Inside a wet chamber a brush head travels back and forth. Its carriage runs below the chamber's floor, and this part joins the two through a slot. Heights are from the carriage's top.

1. The slot is 29 wide.
2. Below, the carriage clamps a 25 diameter, with a shoulder of 22 bore at height −22.1 to stand on.
3. A parallel key, 3 x 3 x 14 (DIN 6885), sets the head's heading. Its middle is 11 above the shoulder.
4. Above, a separate flange is welded on; its upper face ends at +164.9. The slot's cover is welded on as well, with its top at +87.5.
5. Cables and hoses, 10 across as a bundle, go down through the part, and purge gas leaves the same way.
6. If the brushes jam, the drive pushes with 390 N at height 224, 84 to one side of the part's axis.
7. Spray: water, dilute ammonia, isopropanol.

The lines have to pass inside and the spray must stay outside, so a tube is the natural column. I take 25 x 3 tube in 316L, 187 long from shoulder to flange. It leaves 2 mm on either side in the slot and a 19 bore for the 10 mm bundle, with room for the purge gas.

A jam puts 390 × 224 = 87 N m on the tube where it leaves the clamp. Its section there has 1,020 mm³, so the bending stress is about 86 MPa. The push also twists the tube with 390 × 84 = 33 N m, which adds 16 MPa of shear. Together they make about 90 MPa, well below yield.

The keyway is 1.8 deep and leaves 1.2 of wall at its middle. It lies wholly inside the clamp, below the highest bending, and the key sets the heading. Should the clamp slip in a jam, the key takes the twist: about 2.8 kN on a flank of 11 x 1.7, or 150 MPa, still below the 170 MPa at which 316L yields. The tube is sawn 1 mm over length. Once the flange and the slot's cover are welded on, the foot is faced and the keyway milled from that flange, so weld distortion does not tilt or turn the head.

CAD program (build123d, mm):

```python
"""Head column. z = 0 is its foot, which stands on the shoulder 22.1 below the carriage's top."""

from build123d import *

COLUMN_D = 25
COLUMN_WALL = 3
COLUMN_L = 187
KEY = (3, 14)
KEY_Z = 11
KEY_SINK = 1.8
COLUMN_BORE = COLUMN_D - 2 * COLUMN_WALL


def obround(length, width, zs, about=(0, 0), angle=0, plane=Plane.XY, mode=Mode.ADD):
    with BuildSketch(plane.offset(min(zs)), mode=Mode.PRIVATE) as outline:
        with Locations(about):
            SlotCenterToCenter(length, width, rotation=angle)
    extrude(outline.sketch, abs(zs[1] - zs[0]), dir=plane.z_dir, mode=mode)


def outline_of(points, plane=Plane.XY):
    """A polygon; a third number rounds that corner."""
    with BuildSketch(plane, mode=Mode.PRIVATE) as outline:
        Polygon(*[p[:2] for p in points], align=None)
        for x, y, radius in (p for p in points if len(p) == 3):
            fillet(outline.vertices().sort_by_distance((x, y, 0))[0], radius)
    return outline.sketch


def turned(*points, mode=Mode.ADD):
    """Revolves a half section of (radius, z) about z."""
    revolve(outline_of(points, Plane.XZ), Axis.Z, mode=mode)


def tube(outside, inside, length, start=0):
    turned((inside / 2, start), (outside / 2, start), (outside / 2, start + length), (inside / 2, start + length))


with BuildPart() as column:
    tube(COLUMN_D, COLUMN_BORE, COLUMN_L)
    obround(KEY[1] - KEY[0], KEY[0], (COLUMN_D / 2 - KEY_SINK, COLUMN_D), (0, KEY_Z), 90, Plane.YZ, Mode.SUBTRACT)

result = column.part
```
